The free end of a ball screw runs inside the hollow rod of an electric cylinder, and this piece keeps it from whipping against the rod's wall. The screw ends in a 12 mm journal with a 20 mm shoulder below and a retaining ring 9.1 mm above that shoulder, while the rod is drawn steel tube with an unmachined bore of 22.225 mm; the screw turns at up to 3,000 rpm as the rod slides past at up to 250 mm/s, in grease and with no steady side load. Expect the inside to warm by some 40 °C, and plan for 600 pieces a year.

The guide rubs on two surfaces at once: it may turn on the journal, and the rod slides along it. Acetal runs on steel with little grease and won't score the tube, so I turn a plain ring from acetal bar, outside and bore in one chucking to keep them concentric.

The outside is 21.9 mm, which leaves 0.16 mm a side in the rod. A drawn bore varies, and the plastic grows: 40 °C x 0.00011 x 21.9 mm is about 0.1 mm on the diameter. A closer fit could seize.

The bore is 12.1 mm, free to turn on the journal. The length of 9 mm leaves 0.1 mm of end play under the retaining ring. Chamfers of 0.6 mm lead the guide into the rod at assembly, where nobody can see it.

The part in CadQuery (millimetres):

```python
"""Tip guide. Steadies the screw's free end inside the rod"""

import cadquery as cq

TIP_D = 12
GUIDE_D, GUIDE_L = 21.9, 9

guide = (
    cq.Workplane("XY")
    .circle(GUIDE_D / 2)
    .circle((TIP_D + 0.1) / 2)
    .extrude(GUIDE_L)
    .edges("%CIRCLE")
    .chamfer(0.6)
)

result = guide
```
